Two mop motors hang under a robot vacuum's water container, and this part carries them. Origin on the floor under the robot's centre, x across, y rearward, mm.

- Room: from the tub's underside at z 17.2 down to the bay's floor at z 12.2. The tub's outline is radius 161, cut off at x ±128.5 and y 71.
- Tub: 2.2 screws from below at (±58, 132) and (±120, 82).
- At the rear a recess for the station's nozzle cuts through the tub's underside: x ±30, from y 146.4 back to the outer edge, its sides flaring at 45° from y 151.
- Motors: faces at z 17.2, shafts at (±58, 89) with a boss 10 across and 1.5 long. M2.5 threads at (±73, 81) and (±73, 97).
- Torque 0.12 N m each, 0.4 N m in a jam; each pad pushes up with 3.5 N.
- Valve nozzles, 3.6 across, drip through at (±82, 120).
- A flat connector, 14 × 4 and 3 high, lies at the front edge, x -45. Its leads run to motors and valves above this part's floor.
- Wet floors below; slides in and out daily. 30,000 a year.

Only 5 mm of height is available, and leads must cross it. A shallow ABS tray fits: a 2 mm floor with a rim about 2 mm thick round it, which leaves 3 mm inside for the leads and closes them off from the wet floor below. At the rear the rim alone can't: under the tub's recess the tray lies open, and a gap 3 mm high and about 60 mm wide would let water and dust in to the leads. So a rib 2 mm thick rises from the floor to z 17.2, follows the recess's edge just outside it and joins the rim at both ends. The trough between rib and rim stays open above, and is wiped out through the recess.

Pads rise from the floor to z 17.2 at every screw and shaft, so motors and tub sit on one level. The screws are sunk from below, with 2 mm of plastic left under each head, so no head drags on the bay's floor.

Each motor is held by two screws 17 mm from its shaft, both on the same side of it and 16 mm apart. In a jam the screws alone hold the torque as a couple, 0.4 / 0.016 = 25 N each; this falls to 12 N each once the boss bears on its hole. A 10.1 mm hole takes the motor's boss and centres it.

Plain 4 mm holes let the valve nozzles through, so the water drips below the tray and not into it. The front rim is cut away for the connector. The outer sides lean by 8°. Every feature opens up or down, so the mould has no slides.

The part in FreeCAD (millimetres):

```python
"""Mop base."""

import math

import FreeCAD as App
import Part
from FreeCAD import Vector

DRAFT = 0.6
SMALL_CLEAR = 2.5
BIN_PLUG_X = -45
BIN_FRONT, BIN_HALF, BIN_R = 71, 128.5, 161
BIN_LOW = 12.2
TUB_LOW = 17.2
MOP_X = 58
MOP_Y = 89
VALVE_AT = (82, 120)
BIN_SCREWS = [(58, 132), (120, 82)]
RECESS_HALF, RECESS_Y, RECESS_FLARE = 30, 146.4, 151  # the tub's recess for the station's nozzle
RIB_END = 155.2  # within the rim's thickness


def both(*points):
    """Each point and its mirror image on the other side."""
    return [(s * p[0], *p[1:]) for p in points for s in (1, -1)]


def narrowing(start, end, draft):
    """How far the sides move in between start and end."""
    return abs(end - start) * math.tan(math.radians(draft))


def discs(d, places, start, end, draft=DRAFT):
    """Round pegs from start to end that narrow by the draft angle."""
    r = d / 2
    return [
        Part.makeCone(r, r - narrowing(start, end, draft), abs(end - start),
                      Vector(x, y, start), Vector(0, 0, end - start))
        for x, y in places
    ]


def holes(d, places, start, end):
    return [
        Part.makeCylinder(d / 2, abs(end - start), Vector(x, y, start), Vector(0, 0, end - start))
        for x, y in places
    ]


def bin_outline(inset, z):
    half, front, r = BIN_HALF - inset, BIN_FRONT + inset, 5 - inset
    # centres of the rounded corners
    x, low = BIN_HALF - 5, BIN_FRONT + 5
    high = math.sqrt((BIN_R - 5) ** 2 - x ** 2)
    turn = math.degrees(math.atan2(high, x))
    up = Vector(0, 0, 1)
    return Part.Wire([
        Part.makeLine(Vector(-x, front, z), Vector(x, front, z)),
        Part.makeCircle(r, Vector(x, low, z), up, 270, 360),
        Part.makeLine(Vector(half, low, z), Vector(half, high, z)),
        Part.makeCircle(r, Vector(x, high, z), up, 0, turn),
        Part.makeCircle(BIN_R - inset, Vector(0, 0, z), up, turn, 180 - turn),
        Part.makeCircle(r, Vector(-x, high, z), up, 180 - turn, 180),
        Part.makeLine(Vector(-half, high, z), Vector(-half, low, z)),
        Part.makeCircle(r, Vector(-x, low, z), up, 180, 270),
    ])


def bin_block(inset, start, end, draft):
    """The bin's outline from start to end, narrowing by the draft angle."""
    far = inset + narrowing(start, end, draft)
    return Part.makeLoft([bin_outline(inset, start), bin_outline(far, end)], True, True)


def recess(z, more=0, offset=0):
    """The plan of the tub's recess as far as the rim, so much larger, its sides then offset outwards."""
    half = RECESS_HALF + more + offset
    flare = RECESS_FLARE - 0.4 * more - (math.sqrt(2) - 1) * offset
    side = [(half, RECESS_Y - more - offset), (half, flare), (half + RIB_END - flare, RIB_END)]
    points = [Vector(x, y, z) for x, y in side + [(-x, y) for x, y in reversed(side)]]
    return Part.makePolygon(points + points[:1])


MOP_MOTOR_SCREWS = [(15, 8), (15, -8)]

plate = BIN_LOW + 2
motor_screws = both(*[(MOP_X + x, MOP_Y + y) for x, y in MOP_MOTOR_SCREWS])

base = bin_block(0.55, TUB_LOW, BIN_LOW, 8)
base = base.cut(bin_block(2.5, TUB_LOW, plate, 8))

# rib that shuts the leads off from the recess
lean = narrowing(plate, TUB_LOW, DRAFT)
rib = Part.makeLoft([recess(plate, 2), recess(TUB_LOW, 2, -lean)], True, True)
rib = rib.cut(Part.makeLoft([recess(plate), recess(TUB_LOW, 0, lean)], True, True))

bosses = discs(9, motor_screws, plate, TUB_LOW)
bosses += discs(8.4, both(*BIN_SCREWS), plate, TUB_LOW)
bosses += discs(14, both((MOP_X, MOP_Y)), plate, TUB_LOW)
base = base.fuse([rib] + bosses).removeSplitter()

pockets = discs(5.6, motor_screws, BIN_LOW, TUB_LOW - 2, 1)
pockets += discs(5, both(*BIN_SCREWS), BIN_LOW, TUB_LOW - 2, 1)
base = base.cut(pockets)

drilled = holes(2.8, motor_screws, TUB_LOW, TUB_LOW - 2)
drilled += holes(SMALL_CLEAR, both(*BIN_SCREWS), TUB_LOW, TUB_LOW - 2)
drilled += holes(10.1, both((MOP_X, MOP_Y)), TUB_LOW, BIN_LOW)
drilled += holes(4, both(VALVE_AT), plate, BIN_LOW)
base = base.cut(drilled)

base = base.cut(Part.makeBox(14.2, 6, TUB_LOW - plate, Vector(BIN_PLUG_X - 7.1, BIN_FRONT - 1, plate)))

result = base.removeSplitter()
Part.show(result)
```
